In a small gearmotor, this part takes the drive from the motor's pinion and passes it to the second stage. Heights are from the bulkhead's thrust face.

- It turns on a fixed, hardened 2.5 mm pin at about 3,400 rpm.
- Motor pinion: 10 teeth, module 0.4, shifted +0.3, 10.8 mm away, at heights -0.2 to 1.4 mm.
- Next wheel: 43 teeth, module 0.4, shifted -0.3, 11.0 mm away, at heights 1.9 to 3.2 mm.
- Another gear turns on the same pin, with its lower face at 3.8 mm. This part must keep its own height between that gear and the bulkhead.
- Torque reaches 0.07 N m when the motor is at its current limit.
- Grease is put in once, for life.
- Each robot has four such motors: 80,000 a year.

The centre distances settle the teeth: 44 on the wheel and 12 on the pinion, shifted opposite to their mates. The wheel is 1.2 mm thick and lies within the motor pinion's height.

The pinion passes on 70 N mm at 2.4 mm radius, which is 29 N. On 1.3 mm of shared face, with a form factor of 0.3, that is 29 / (1.3 × 0.4 × 0.3) = 186 MPa at the root. It calls for hardened steel, and I use 42CrMo4.

The pinion starts right on the face of a wheel 18 mm across, so a hob has no room to run out. Metal injection moulding forms both sets of teeth in one piece, with nothing to press together.

A 4 mm round boss goes on past the pinion, to an overall length of 3.6 mm. In the 3.8 mm space that leaves 0.1 mm at each end, and the gear above rubs on the boss and not on teeth. The bore is 2.58 mm, 0.08 over the pin.

The model, in CadQuery:

```python
"""First cluster gear. z = 0 is the wheel's lower face, 0.1 mm above the bulkhead's thrust face.

STAGE_Z counts from the front face of the motor's case, which puts the thrust face at 28.2.
"""

from math import acos, cos, pi, radians, sin, tan
import cadquery as cq

PLAY = 0.1  # end play between neighbours on a shaft
STAGES = [(0.4, 10, 44), (0.4, 12, 43), (0.5, 10, 34), (0.6, 11, 30)]  # module, pinion and wheel of each stage
STAGE_Z = [(28.3, 29.5), (30.1, 31.4), (35.4, 37.1), (32, 34.8)]  # each wheel's faces, 0.6 from those that it overlaps
STAGE_SHIFT, STAGE_BACKLASH = 0.3, 0.04
MAIN_PIN_D = 2.5
GEAR_PLAY = 0.08


def spur_outline(module, count, shift, backlash):
    """20 degree involute teeth, one of them on +x, with radial flanks below the base circle."""
    pitch_r = module * count / 2
    base, root, tip = pitch_r * cos(radians(20)), pitch_r - (1.25 - shift) * module, pitch_r + (1 + shift) * module
    middle = base + 0.45 * (tip - base)

    def involute(r):
        return tan(acos(base / r)) - acos(base / r)

    def half(r):
        thickness = module * (pi / 2 + 2 * shift * tan(radians(20))) - backlash
        return thickness / (2 * pitch_r) + involute(pitch_r) - involute(max(r, base))

    def flank(r, side, angle):
        a = angle + side * half(r)
        return r * cos(a), r * sin(a)

    pitch = 2 * pi / count
    outline = cq.Workplane("XY").moveTo(*flank(root, -1, 0))
    for k in range(count):
        a = k * pitch
        gap = a + pitch / 2
        outline = (
            outline.lineTo(*flank(base, -1, a))
            .threePointArc(flank(middle, -1, a), flank(tip, -1, a))
            .lineTo(*flank(tip, 1, a))
            .threePointArc(flank(middle, 1, a), flank(base, 1, a))
            .lineTo(*flank(root, 1, a))
            .threePointArc((root * cos(gap), root * sin(gap)), flank(root, -1, a + pitch))
        )
    return outline.close()


def stage_pinion(stage):
    return spur_outline(STAGES[stage][0], STAGES[stage][1], STAGE_SHIFT, STAGE_BACKLASH)


def stage_wheel(stage):
    return spur_outline(STAGES[stage][0], STAGES[stage][2], -STAGE_SHIFT, STAGE_BACKLASH)


def cluster(stage, length):
    """The wheel of one stage with the pinion of the next"""
    wheel = stage_wheel(stage).extrude(STAGE_Z[stage][1] - STAGE_Z[stage][0])
    return wheel.union(stage_pinion(stage + 1).extrude(length))


low = STAGE_Z[0][0]
thrust_boss = cq.Workplane("XY").circle((MAIN_PIN_D + 1.5) / 2).extrude(STAGE_Z[3][0] - PLAY - low)  # under the middle gear

result = (
    cluster(0, STAGE_Z[1][1] - low)
    .union(thrust_boss)
    .faces(">Z")
    .workplane(origin=(0, 0, 0))
    .hole(MAIN_PIN_D + GEAR_PLAY)
)
```
